Inside a lathe chuck, a draw screw pulls on the plunger with 20 kN, and this collar is what its head pulls against, while the screw must still turn freely by hand key. From the rear face of the plunger's 48 mm boss, going forward, there is an M36 x 1.5 thread 20 mm long and then a 34 mm pocket; the screw's head, 33 mm across, has its underside 32.9 mm in, its shank is 25 mm with a 1 mm root radius, and an M6 set screw comes through the boss wall at 28.5 mm. Behind the boss a 60 mm bore is free, the parts are greased, and 600 are wanted each year.

The collar screws into the boss until its flange seats, so the length of its nose sets the gap under the draw screw's head. A nose of 32.8 mm leaves 0.1 mm under the head.

The nose is 33.6 mm outside and 25.2 mm inside, so the pull squeezes it with 20 kN / 388 mm² = 52 MPa. A 1 mm chamfer in the bore clears the root radius under the head. The head then bears on a ring from 27.2 to 33 mm, at 73 MPa. Tempered 42CrMo4 bar carries both easily, and the piece is a simple turning job.

The thread has a 4 mm relief so that the flange can seat fully. Ahead of the thread, the nose is plain where the set screw bears. The flange is 48 mm across, like the boss, and 10 mm thick, with two flats at 41 mm for a spanner.

The model, in CadQuery:

```python
"""Retainer. Origin: the shoulder that seats on the plunger's boss."""

import cadquery as cq

EDGE = 0.5  # chamfer at edges and mouths of holes
BOSS_D = 48
BOSS_END = -91
POCKET_FLOOR = -38
COLLAR_M = 36
COLLAR_THREAD = 20
RELIEF_W = 4
RELIEF_OUT_D = 33.6
SHANK_D = 25
HEAD_H = 20
HEAD_FILLET = 1
END_FLOAT = 0.1
HEAD_Z = POCKET_FLOOR - HEAD_H - END_FLOAT  # underside of the head, in the plunger
RETAINER_L, RETAINER_NOSE_D = HEAD_Z - END_FLOAT - BOSS_END, 33.6
RETAINER_BORE, THREAD_LEAD = SHANK_D + 2 * END_FLOAT, 1
FLANGE_T, FLANGE_AF = 10, 41

section = [
    (RETAINER_BORE / 2 + HEAD_FILLET, RETAINER_L),
    (RETAINER_BORE / 2, RETAINER_L - HEAD_FILLET),
    (RETAINER_BORE / 2, -FLANGE_T),
    (BOSS_D / 2 - EDGE, -FLANGE_T),
    (BOSS_D / 2, -FLANGE_T + EDGE),
    (BOSS_D / 2, 0),
    (RELIEF_OUT_D / 2, 0),
    (RELIEF_OUT_D / 2, RELIEF_W),
    (COLLAR_M / 2, RELIEF_W),
    (COLLAR_M / 2, COLLAR_THREAD - THREAD_LEAD),
    (RETAINER_NOSE_D / 2, COLLAR_THREAD),
    (RETAINER_NOSE_D / 2, RETAINER_L),
]
retainer = cq.Workplane("XZ").polyline(section).close().revolve(360, (0, 0, 0), (0, 1, 0))

flats = (
    cq.Workplane("XY")
    .rarray(FLANGE_AF + BOSS_D, 1, 2, 1)
    .rect(BOSS_D, BOSS_D)
    .extrude(-FLANGE_T)
)

result = retainer.cut(flats)
```
